Where a robot's upper arm enters its elbow, this cover closes one half of the gap round the tube; 20 are made a year. Datum is the middle of the elbow's hinge axis, which is y; z runs along the arm toward the hand. The tube's end, 115 mm across, stands at x = 55 and holds an M4 thread at z = −120, 40° round from x toward y. The cover has the side beyond x = 55; a matching half closes the other. The elbow housing turns round the hinge with a slot 132 mm wide, and tracks inside it reach out to a radius of 106 mm. From 111° round from z toward x to the middle seam, the slot must stay closed. A fabric band hooks on the cover's end at z = −40. There is dust, and only a knock by hand as load.

The shape mixes a tube with an arc round another axis, and 20 a year pay for no mould, so it is sintered in PA12 and painted.

The half sleeve runs from z = −213 to −40, with a 115.2 mm bore on the 115 mm tube and 126 mm outside. Its 5.4 mm wall is set by the one countersunk M4 screw: with the head sunk half a millimetre, about 2.4 mm stay under it.

Round the hinge the sleeve is cut back to a radius of 112 mm, 6 mm clear of the turning tracks. There a curved saddle, 2.5 mm thick and 130 wide, spreads from it and closes the slot with 1 mm free at each edge.

The seam stops 0.2 mm short of the middle, so paint and sintering scatter do not hold the two halves apart.

The model, in OpenSCAD:

```openscad
// Upper cuff outer.

$fn = 240;

OFFSET = 55;
TUBE_D = 115;
ELBOW_SLOT = 66;
CUFF_R = 63;
UPPER_CUFF = [-213, -40, 112];
GUIDE = 2.5;
CUFF_SADDLE = [111, 184];
CLEAR_M4 = 4.5;
CUFF_SCREW_Z = -120;
CUFF_SCREW_ANGLE = 40;
LEAD_IN = 1;
BORE_R = TUBE_D / 2 + 0.1;
eps = 0.01;

function polar(r, angle) = [r * cos(angle), r * sin(angle)];


// The turned sleeve with lead-in chamfers; its wall reaches into the bore, which is cut afterwards.
module sleeve(start, end) {
    rotate_extrude()
        polygon([
            [BORE_R - LEAD_IN, start + 2 * LEAD_IN],
            [BORE_R + LEAD_IN, start],
            [CUFF_R - LEAD_IN, start],
            [CUFF_R, start + LEAD_IN],
            [CUFF_R, end - LEAD_IN],
            [CUFF_R - LEAD_IN, end],
            [BORE_R + LEAD_IN, end],
            [BORE_R - LEAD_IN, end - 2 * LEAD_IN]
        ]);
}


// A countersunk screw hole that enters at z = 0 and runs down.
module countersunk(m, clear, depth) {
    translate([0, 0, -depth])
        cylinder(d = clear, h = depth + eps);
    rotate_extrude()
        polygon([[0, -0.62 * m], [m / 2, -0.62 * m], [1.12 * m, 0], [1.12 * m, 1], [0, 1]]);
}


// A slice about a hinge, between two angles from the link's z toward its x.
module sector(r, angles, half) {
    steps = 60;
    a = 90 - angles[0];
    b = 90 - angles[1];
    rotate([90, 0, 0])
        linear_extrude(2 * half, center = true)
            polygon(concat([[0, 0]], [for (i = [0:steps]) polar(r, b + (a - b) * i / steps)]));
}


// A cuff round a tube's end, cut back round the hinge.
module upper_cuff() {
    difference() {
        union() {
            translate([OFFSET, 0, 0])
                sleeve(UPPER_CUFF[0], UPPER_CUFF[1]);
            // closes the slot between the ends of the bands
            sector(UPPER_CUFF[2] + GUIDE, CUFF_SADDLE, ELBOW_SLOT - 1);
        }
        translate([OFFSET, 0, UPPER_CUFF[0] - 1])
            cylinder(r = BORE_R, h = 2 - UPPER_CUFF[0]);
        rotate([90, 0, 0])
            cylinder(r = UPPER_CUFF[2], h = 140, center = true);
        translate([OFFSET, 0, CUFF_SCREW_Z])
            rotate([0, 90, CUFF_SCREW_ANGLE])
                translate([0, 0, CUFF_R - 0.5])
                    countersunk(4, CLEAR_M4, 8);
    }
}


x = [OFFSET + 0.2, 200];
y = [-999, 999];
z = [-999, 999];

intersection() {
    upper_cuff();
    translate([x[0], y[0], z[0]])
        cube([x[1] - x[0], y[1] - y[0], z[1] - z[0]]);
}
```
